- Ties the tops of a lift mast's two uprights together, and carries the lift motor and the upper bearing of the ball screw.
- Datum: the screw's axis, at the height of the uprights' ends; x points to the moving column.
- Uprights: steel box sections, x -97 to 4.6, centred at y ±120, 50.8 wide.
- Upper bearing unit, hung below: four M6 screws on 40 (x) by 110 (y). The 20 mm journal passes up to a pulley. Screw and bearings come in sideways from the column.
- Motor, hung below: axis at x -81, pilot 70, four M6 on a 90 circle at 45°. It needs 2 mm of travel either way to tension the belt.
- Keep free, as the column is lowered in from above: its runner blocks pass at x over 8.6, y 96 to 144; its carriage passes at x 38.
- A cabinet sheet lies 12 mm above the uprights' ends. Over screw and motor, x -120 to 40 and y ±42, the cabinet is open for the pulleys, the belt and the heads of the motor's screws; this piece shuts the belt in from below.
- Load: belt pull up to 460 N, motor 4 kg.
- 100 a year, indoors.

Everything this piece holds lies in one plane, so a flat plate does it: S235, which welds to the uprights, laser-cut from 9.53 mm. That leaves about 2.5 mm under the cabinet's sheet.

The outline is a cross. A bar 310 mm wide covers both uprights and stops at x 7.6, just short of the runner blocks' path. A tongue 150 mm wide runs on between the blocks to x 35, which leaves 3 mm to the carriage and gives the bearing unit's front screws their metal.

The screw's opening is a slot 23 mm wide, open toward the column, so that the screw slides in with its bearings already fitted. The motor's pilot hole and its four screw holes are slots with 4 mm between centres, which gives the 2 mm of tensioning either way.

The four M6 threads for the bearing unit are tapped after welding, so that heat doesn't shift them against the mast.

CAD program (build123d, mm):

```python
"""Mast head. The runner blocks slide on past its tongue; slots let the motor tension the belt.
Here x is 0 on the column's axis, so the screw's axis is at x -145; z is 0 at the uprights' ends."""

from dataclasses import dataclass
from build123d import *

Z = Vector(0, 0, 1)
DOWN = (Align.CENTER, Align.CENTER, Align.MAX)


def frame(origin, z, x=None):
    return Location(Plane(origin, x_dir=x, z_dir=z))


PITCH = {3: 0.5, 4: 0.7, 5: 0.8, 6: 1, 8: 1.25, 10: 1.5, 12: 1.75, 16: 2}
SUNK_BELOW = 0.3
REAMER_ROOM = 1.5  # a blind hole is drilled so much deeper than it is reamed
MAST_W = 310
COLUMN = 177.8
CARRIAGE_T = 18
CARRIAGE_X = -COLUMN / 2 - CARRIAGE_T
BLOCK_H = 40
BLOCK_SEAT = 5
RAIL_X = CARRIAGE_X + BLOCK_SEAT - BLOCK_H
UPRIGHT_D = 101.6
MAST_HEAD_T = 9.53
MAST_HEAD_X0, MAST_HEAD_X1, MAST_TONGUE_W = -280, -110, 150
SCREW_X = -145
SCREW_JOURNAL = 20
SUPPORT_HOLES = (40, 110)
MOTOR_PILOT = 70
MOTOR_CIRCLE = 90
BELT_SLOT = 4
MOTOR_X = SCREW_X - 81


@dataclass(frozen=True)
class Holes:
    """Like holes. Each spot lies on the face that the drill enters, its z pointing out of the metal."""
    spots: list
    d: float
    depth: float
    blind: bool = False
    thread: float = 0
    pitch: float = 0
    thread_len: float = 0
    counterbore: tuple = (0, 0)
    countersink: float = 0
    reamed: bool = False

    @property
    def seats(self):
        """Where the heads of the screws come to lie."""
        return [spot * Pos(0, 0, -self.counterbore[1] - SUNK_BELOW * bool(self.countersink)) for spot in self.spots]


def tapped(m, spots, length, blind=False, pitch=None):
    pitch = pitch or PITCH[m]
    return Holes(spots, round(m - pitch + 0.001, 1), length + 3 * pitch * blind, blind, m, pitch, length)


def drill(*tables):
    for holes in tables:
        with Locations(*holes.spots):
            if holes.thread:
                Cylinder(holes.thread / 2, holes.thread_len, align=DOWN, mode=Mode.SUBTRACT)
            if holes.blind or not holes.thread:
                Cylinder(holes.d / 2, holes.depth, align=DOWN, mode=Mode.SUBTRACT)
            if holes.blind and holes.reamed:
                Cylinder(holes.d / 2 - 0.1, holes.depth + REAMER_ROOM, align=DOWN, mode=Mode.SUBTRACT)
            if holes.counterbore[1]:
                Cylinder(holes.counterbore[0] / 2, holes.counterbore[1], align=DOWN, mode=Mode.SUBTRACT)
            if holes.countersink:
                with Locations((0, 0, 1)):
                    Cone(holes.d / 2 - 0.1, holes.countersink / 2 + 1, (holes.countersink - holes.d) / 2 + 1.1, align=DOWN, mode=Mode.SUBTRACT)


def facing(way, points):
    return [frame(point, way) for point in points]


def polar(r, angle, z=0):
    return Vector(r, 0, z).rotate(Axis.Z, angle)


def bolt_circle(d, count, z, way=Z, start=0):
    return facing(way, [polar(d / 2, start + 360 * k / count, z) for k in range(count)])


def corners(length, width, z=0, x=0, y=0):
    return [Vector(x + i * length / 2, y + j * width / 2, z) for i in (-1, 1) for j in (-1, 1)]


def motor_spots(z):
    return [Pos(MOTOR_X, 0) * spot for spot in bolt_circle(MOTOR_CIRCLE, 4, z, Z, 45)]


def mast_head_holes():
    return [tapped(6, facing(Z, corners(*SUPPORT_HOLES, MAST_HEAD_T, SCREW_X)), MAST_HEAD_T)]


edge = RAIL_X + 4.5
with BuildPart() as head:
    with BuildSketch() as outline:
        with Locations((edge, 0)):
            Rectangle(UPRIGHT_D + 8, MAST_W, align=(Align.MAX, Align.CENTER))
        with Locations((MAST_HEAD_X0, 0)):
            Rectangle(MAST_HEAD_X1 - MAST_HEAD_X0, MAST_TONGUE_W, align=(Align.MIN, Align.CENTER))
        fillet(outline.vertices(), 4)
        with Locations((MOTOR_X, 0)):
            SlotCenterToCenter(BELT_SLOT, MOTOR_PILOT + 0.4, mode=Mode.SUBTRACT)
        with Locations(*(spot.position for spot in motor_spots(0))):
            SlotCenterToCenter(BELT_SLOT, 7, mode=Mode.SUBTRACT)
        with Locations((MAST_HEAD_X1, 0)):
            SlotCenterToCenter(2 * (MAST_HEAD_X1 - SCREW_X), SCREW_JOURNAL + 3, mode=Mode.SUBTRACT)
    extrude(amount=MAST_HEAD_T)
    drill(*mast_head_holes())

result = head.part
```
